Design the bracket that holds one end of a cart's through axle above its base; each cart has two, so 1,200 a year. The axle is a 15.9 mm bar that slides in after the frame is powder coated. Taking the upper rear edge of the base as datum, the axle's centre lies 108 mm above and 8 mm behind it. The bracket is welded to the flat steel top of the base, which is 3 mm thick and runs forward from the datum. A spacer tube, 22 mm across, bears on the bracket's outer face and keeps the wheel away. With the cart tipped back, the axle puts 590 N on the bracket in its own plane. A knock on the wheel can add 400 N sideways through the spacer.

The sideways knock settles the thickness. At the foot it gives 400 N x 108 mm = 43 N m across the plate. With a foot 92 mm long, 6.35 mm plate sees 70 MPa; 3 mm sheet would see about 305 MPa, close to the yield of S355. Even if all 590 N acted level, the load in the bracket's own plane would add only 7 MPa.

So it is a flat S355 plate, laser cut with no bends, and the same blank serves both sides of the cart. The foot starts at the base's rear edge and runs 92 mm forward. From its ends, straight sides run tangent to a 22 mm radius round the axle, which leaves nearly 14 mm of metal round the hole and a full face for the spacer.

The hole is 16.7 mm. Its 0.8 mm of play takes up the coating and lets the axle pass through both brackets.

The part in FreeCAD (millimetres):

```python
"""Axle bracket. The origin is the axle's centre, with x to the rear and y up; the base's upper rear edge lies at (-8, -108)."""

from math import acos, atan2, cos, hypot, sin
import FreeCAD as App
import Part
from FreeCAD import Vector

IN = 25.4
PLATE = 6.35
COATED_PLAY = 0.8
BASE_L = 530
POCKET_H = 92
TYRE_D = 400
AXLE_D = 5 / 8 * IN
AXLE_Y = 538
AXLE_Z = TYRE_D / 2
BRACKET_L = 92
BRACKET_R = 22


def touch(point, centre, r, side):
    """Where a line from the point touches the circle."""
    dx, dy = point[0] - centre[0], point[1] - centre[1]
    angle = atan2(dy, dx) + side * acos(r / hypot(dx, dy))
    return Vector(centre[0] + r * cos(angle), centre[1] + r * sin(angle), 0)


heel = Vector(BASE_L - AXLE_Y, POCKET_H - AXLE_Z, 0)
toe = Vector(BASE_L - AXLE_Y - BRACKET_L, POCKET_H - AXLE_Z, 0)
rear = touch(heel, (0, 0), BRACKET_R, 1)
front = touch(toe, (0, 0), BRACKET_R, -1)
outline = Part.Wire([
    Part.LineSegment(toe, heel).toShape(),
    Part.LineSegment(heel, rear).toShape(),
    Part.Arc(rear, Vector(0, BRACKET_R, 0), front).toShape(),
    Part.LineSegment(front, toe).toShape(),
])
bracket = Part.Face(outline).extrude(Vector(0, 0, PLATE))
bracket = bracket.cut(Part.makeCylinder((AXLE_D + COATED_PLAY) / 2, PLATE))

result = bracket
Part.show(result)
```
